A bought swivel castor, 35 mm high, must support the rear of a small robot car whose deck has its underside 43.75 mm above the floor; this part fills the gap so that the deck lies level. The castor's top plate measures 38 x 32 mm, with round corners of 4 mm radius, short sides waisted to a 24 mm radius and four 3.8 mm holes on a 30 x 24 mm pattern, and M3 screws run from it through the part into the deck. It carries up to 40 N, acting 13 mm off the swivel's centre in any direction, indoors, and 500 are needed a year.

The height is set by the gap: 43.75 - 35 = 8.75 mm. No stock sheet has that thickness, and a stack of washers on each screw would be fiddly to fit. One frame printed in PETG gives the exact height and keeps the four screw places together.

It is printed flat, so the load squeezes its layers together. The outline follows the castor's plate, which leaves nothing projecting and puts material round all four screws. The holes match the plate's 3.8 mm.

The middle carries nothing, so a 21.5 x 25 mm window saves plastic and printing time. About 3 mm remains between the window and each hole, and 2.1 mm outside the holes. Small 0.3 mm chamfers at the hole mouths keep the first layer's bulge out of the screws' way.

The model, in CadQuery:

```python
"""Castor spacer. z = 0 is its underside, on the castor's plate, 35 above the floor."""

import math
import cadquery as cq

SIDES = (-1, 1)  # the outline's two halves, half a turn apart
TYRE_D = 65
BOX_W = 22.5
AXLE_Z = TYRE_D / 2
DECK_Z = AXLE_Z + BOX_W / 2  # the deck's underside above the floor; it lies on the driven wheels' gearboxes, BOX_W high about the axle
CASTOR_HOLES = (30, 24)
CASTOR_HOLE_D = 3.8
CASTOR_CORNER = 4
CASTOR_WAIST_R = 24
CASTOR_WINDOW, CASTOR_Z = (21.5, 25), 35
CASTOR_SPACER_H = DECK_Z - CASTOR_Z  # the height that levels the deck
LEAD_IN = 0.3  # chamfer of the printed screw holes


def polar(radius, degrees):
    return radius * math.cos(math.radians(degrees)), radius * math.sin(math.radians(degrees))


def castor_outline():
    """Four round ears with their holes, and a waist on each side."""
    x, y = CASTOR_HOLES[0] / 2, CASTOR_HOLES[1] / 2
    lean = math.degrees(math.asin(y / (CASTOR_WAIST_R + CASTOR_CORNER)))
    dx, dy = polar(CASTOR_CORNER, lean)
    mx, my = polar(CASTOR_CORNER, (90 - lean) / 2)  # middle of an ear's arc
    waist_x = x + polar(CASTOR_WAIST_R + CASTOR_CORNER, lean)[0] - CASTOR_WAIST_R
    outline = cq.Workplane("XY").moveTo(x, -(y + CASTOR_CORNER))
    for s in SIDES:
        outline = (
            outline.lineTo(s * x, s * (y + CASTOR_CORNER))
            .threePointArc((s * (x + mx), s * (y + my)), (s * (x + dx), s * (y - dy)))
            .threePointArc((s * waist_x, 0), (s * (x + dx), s * (dy - y)))
            .threePointArc((s * (x + mx), -s * (y + my)), (s * x, -s * (y + CASTOR_CORNER)))
        )
    return outline.close().rarray(*CASTOR_HOLES, 2, 2).circle(CASTOR_HOLE_D / 2)


window = (
    cq.Workplane("XY")
    .box(*CASTOR_WINDOW, CASTOR_SPACER_H, centered=(True, True, False))
    .edges("|Z")
    .fillet(CASTOR_CORNER)
)

spacer = (
    castor_outline()
    .extrude(CASTOR_SPACER_H)
    .edges()
    .filter(lambda e: e.IsClosed())
    .chamfer(LEAD_IN)
    .cut(window)
)

result = spacer
```
